- Keeps a small swivelling pad from dropping off the ball at the end of a clamp screw. The pad must snap on and pull off by hand, with less than 100 N.
- Datum: the ball's centre.
- Ball: steel, 11.7 mm across.
- Pad: an internal groove, 15 across and 1.7 wide, centred 2.05 above the datum. The keeper goes in from above, past a 13.7 mm lip.
- The clamping force does not pass through the keeper. It carries only the pad's weight and the pull when the pad is changed.
- Greased, with some grinding dust.
- 10,000 a year.

The ring has to shrink past the lip once, then open over the ball each time the pad is changed. An open ring of spring wire does both, and bending it wastes no material.

The wire is 1.5, which leaves 0.2 of play in the groove's width. Bent to a mean diameter of 12.7, the ring is 14.2 outside and 11.2 inside. It therefore catches behind the 13.7 lip by 0.25 a side and holds the ball by the same amount. In the groove it can open until its inside measures 12, enough for the 11.7 ball.

It covers 330°, which leaves a gap of about 3.3 mm between the ends. Passing the lip closes the gap by about 1.6, so the ends do not meet. I estimate a pull of 50 to 80 N to free the pad, still to be tested.

The model, in CadQuery:

```python
"""Snap ring. The origin is the ring's centre, 2.05 above the ball's centre; Z is up."""

import cadquery as cq

RING_D = 12.7
RING_WIRE = 1.5
RING_ARC = 330

ring = (
    cq.Workplane("XZ")
    .moveTo(RING_D / 2, 0)
    .circle(RING_WIRE / 2)
    .revolve(RING_ARC, (0, 0, 0), (0, 1, 0))
)

result = ring
```
